Between the two wheels of a rover's side pod, the bottom of the pod needs closing against stones and spray. Taking the pod's pivot axis as datum, 510 mm above ground, the part joins an 8 mm inner and a 3 mm outer aluminium wall whose facing sides are 264 mm apart, meets the wheel arches' lower edges 128 mm fore and aft and 113 mm down, clears 600 mm tyres centred 457 mm fore and aft and 210 mm down, and stays at least 250 mm above ground. An electronics box on the inner wall, 186 mm long and 92 high, is centred 166 mm down, and on that wall's far face a 6 mm weld runs 123 mm below the line from the pivot to each axle, where no fastener head may sit. That weld holds the band round a chain case, whose oil must not leak into the pod; 50 are needed a year.

One folded U of 3 mm 5052 closes the bottom and both ends. It is 256 mm long, so it meets the arches and stays 29 mm from the tyres, and its underside is 242 mm below the axis, or 268 mm above ground.

Each of the three faces has a 25 mm flange along both walls, riveted with sealant. That depth leaves 10 mm beside the electronics box and 5 mm below it. The flanges stop short of the corners so that the blank can fold, and sealant closes the gaps.

Six rivets hold each wall. On the inner wall, two of them would touch the weld if they matched the outer ones. I set them 7 mm lower, which puts their heads 8 mm from the welded band and clear of the 6 mm bead. The two above them come out inside the chain case, so they must be closed-end rivets: the open core of a common blind rivet would let oil into the pod. Laser cutting makes the two hole patterns without extra work.

CAD program (build123d, mm):

```python
"""Keel."""

import math
from build123d import *

X, Y, Z = Vector(1, 0, 0), Vector(0, 1, 0), Vector(0, 0, 1)
BOTH = (1, -1)
DOWN = (Align.CENTER, Align.CENTER, Align.MAX)
COVER, SHEET, HULL, TREAD, PLATE, WALL = 2, 3, 4, 5, 6, 8
BEND_R = {COVER: 2, SHEET: 4, HULL: 5, TREAD: 8, PLATE: 9}
FLANGE, RIVET_IN, RIVET_HOLE = 25, 16, 5.2
POD_W = 275
TONGUE_TOP = (128, -113)
TONGUE_FOOT = (128, -242)
SHELL_W = POD_W - WALL - SHEET
KEEL_RIVET_DROP = 7  # in the inner wall two of the keel's rivets stand lower, clear of the case band's weld


def at(point, out, along=None):
    """A place whose z points along out."""
    return Plane(point, x_dir=along, z_dir=out).location


def across(x, y=0, z=0):
    """A place on a pod whose z points outward and whose y points up."""
    return at((x, y, z), X, Y)


def mirrored(half):
    return [*half, *[(-a, b) for a, b in reversed(half)]]


def left_of(way):
    return Z.cross(way)


def seam_rivets(seams):
    """(y, z) of the rivets along flanged seams."""
    spots = []
    for start, end, _, _, steps in seams:
        way = (Vector(end) - Vector(start)).normalized()
        spots += [tuple(Vector(start) + way * step + left_of(way) * RIVET_IN)[:2] for step in steps]
    return spots


KEEL_LINE = mirrored([(TONGUE_TOP[0], TONGUE_TOP[1] - 0.5), TONGUE_FOOT])[::-1]
KEEL_SEAMS, INNER_KEEL_SEAMS = [[(*KEEL_LINE[0:2], 12, 34, (26, 80 + drop)), (*KEEL_LINE[1:3], 37, 37, (58, 198)), (*KEEL_LINE[2:4], 34, 12, (48.5 - drop, 102.5))]
                                for drop in (0, KEEL_RIVET_DROP)]


def outline(points, radius=0):
    with BuildSketch() as shape:
        with BuildLine():
            Polyline(*points, close=True)
        make_face()
        if radius:
            fillet(shape.vertices(), radius)
    return shape.sketch


def folded(points, thick, radii=None):
    """Section of a sheet folded along these points, its metal to their left."""
    points = [Vector(point) for point in points]
    ways = [(b - a).normalized() for a, b in zip(points, points[1:])]
    turns = [math.atan2(u.cross(v).Z, u.dot(v)) for u, v in zip(ways, ways[1:])]
    radii = radii or [BEND_R[thick]] * len(turns)
    backs = [0, *[(radius + thick * (turn > 0)) * math.tan(abs(turn) / 2) for turn, radius in zip(turns, radii)], 0]
    with BuildSketch() as section:
        with BuildLine():
            for shift in (0, thick):
                flats = [Line(points[k] + way * backs[k] + left_of(way) * shift, points[k + 1] - way * backs[k + 1] + left_of(way) * shift) for k, way in enumerate(ways)]
                for before, after in zip(flats, flats[1:]):
                    TangentArc(before @ 1, after @ 0, tangent=before % 1)
            for k in (0, -1):
                Line(points[k], points[k] + left_of(ways[k]) * thick)
        make_face()
    return section.sketch


def slab(sketch, plane, start, end, mode=Mode.ADD):
    """Extrudes a sketch between two distances from a plane."""
    extrude(plane.offset(start) * sketch, end - start, dir=plane.z_dir, mode=mode)


def flange(start, end, out, toward, depth=FLANGE, thick=SHEET):
    """Folds a flange from the edge start-end, which faces out, with a relief at each end."""
    start, end = Vector(start), Vector(end)
    plane = Plane((start + end) / 2, x_dir=out, z_dir=out.cross(toward))
    half, root = (end - start).length / 2, BEND_R[thick] + 1.5 * thick
    slab(outline([(-root, 0), (root, 0), (root, thick), (-root, thick)]), plane, -half - thick, half + thick, Mode.SUBTRACT)
    slab(folded([(-root, 0), (0, 0), (0, depth)], thick), plane, -half, half)


def holes(places, diameter, depth):
    with Locations(*places):
        Cylinder(diameter / 2, depth, align=DOWN, mode=Mode.SUBTRACT)


def shell_strip(line, seams, inner_seams=None):
    """A strip between the pod's two walls, with a riveted flange on each side of each facet."""
    slab(folded(line, SHEET), Plane.YZ, -SHELL_W / 2, SHELL_W / 2)
    for start, end, short_start, short_end, _ in seams:
        start, end = Vector(0, *start), Vector(0, *end)
        way = (end - start).normalized()
        for side in BOTH:
            edge = X * (side * SHELL_W / 2)
            flange(edge + start + way * short_start, edge + end - way * short_end, X * side, X.cross(way))
    for x, rows in ((SHELL_W / 2, seams), (0, inner_seams or seams)):
        holes([across(x, *spot) for spot in seam_rivets(rows)], RIVET_HOLE, SHELL_W / 2)


with BuildPart() as keel:
    shell_strip(KEEL_LINE, KEEL_SEAMS, INNER_KEEL_SEAMS)

result = keel.part
```
